This is the weatherproof outside of a 145 kV bushing: it covers a glass-epoxy tube of 320 mm diameter over the 1,170 mm between an earthed metal collar below and a live one above. In heavy pollution the surface path between the collars must be at least 25 mm per kV, or 3,625 mm. The bushing leans up to 32° from upright, outdoors in sun, rain and frost, and 1,800 are needed a year.

A bare tube offers 1,170 mm of path, less than a third of what is asked, so the surface has to be folded. Twenty sheds of 448 mm diameter stand at a pitch of 58.5 mm on a 3 mm sheath. Each adds 146.6 mm of surface and covers 13 mm of sheath: 1,170 + 20 × (146.6 - 13) = 3,842 mm.

The upper faces slope 20°. Each rim is a 20 mm round whose underside hangs below the shed as a drip edge, and 38 mm stays open between one rim and the next.

HTV silicone sheds water and stands sunlight. It is injected round the primed tube, so it bonds there and leaves no gap for moisture. The mould parts along the axis, and all sheds are alike. Two solid halves would not come off, though: each 20 mm rim would have to pass a slot 12 mm wide, and it hangs 26 mm below the root of the shed's underside. Each half must therefore be a stack of plates, divided at the rims. They are drawn out one at a time from the top, and each shed, free above by then, bends up to let out the plate below it.

The part in CadQuery (millimetres):

```python
"""Sheds. Silicone, moulded on the tube: 3840 of creepage."""

from math import cos, radians, sin, tan
import cadquery as cq


def polar(radius, angle, about=(0, 0)):
    return about[0] + radius * cos(radians(angle)), about[1] + radius * sin(radians(angle))


SHEDS_FOOT = 940
SHEDS_TOP = 2110
TUBE_R = 160
SHEDS, SHED_R, SHED_PITCH, FIRST_SHED, SHEATH_T = 20, 224, 58.5, 6, 3
SHED_RIM_R, SHED_RIM_TURN, SHED_SLOPE, SHED_ROOT_T = 10, 260, 20, 13
SHED_RIM_FACES = 12  # narrow cones make up the rim's round


def shed_section():
    """It slopes down from the sheath to a thick, round rim, whose underside is the drip edge. Drawn from that edge's level."""
    root_r, centre = TUBE_R + SHEATH_T, (SHED_R - SHED_RIM_R, SHED_RIM_R)
    rim = [polar(SHED_RIM_R, 90 - SHED_SLOPE - SHED_RIM_TURN * k / SHED_RIM_FACES, centre) for k in range(SHED_RIM_FACES, -1, -1)]
    root = rim[-1][1] + (rim[-1][0] - root_r) * tan(radians(SHED_SLOPE))
    return [(root_r, root - SHED_ROOT_T), *rim, (root_r, root)]


root_r, length = TUBE_R + SHEATH_T, SHEDS_TOP - SHEDS_FOOT
sheds = (
    cq.Workplane("XZ")
    .polyline([(TUBE_R, 0), (root_r, 0), *[(r, FIRST_SHED + k * SHED_PITCH + z) for k in range(SHEDS) for r, z in shed_section()], (root_r, length), (TUBE_R, length)])
    .close()
    .revolve(360, (0, 0, 0), (0, 1, 0))
)

result = sheds
```
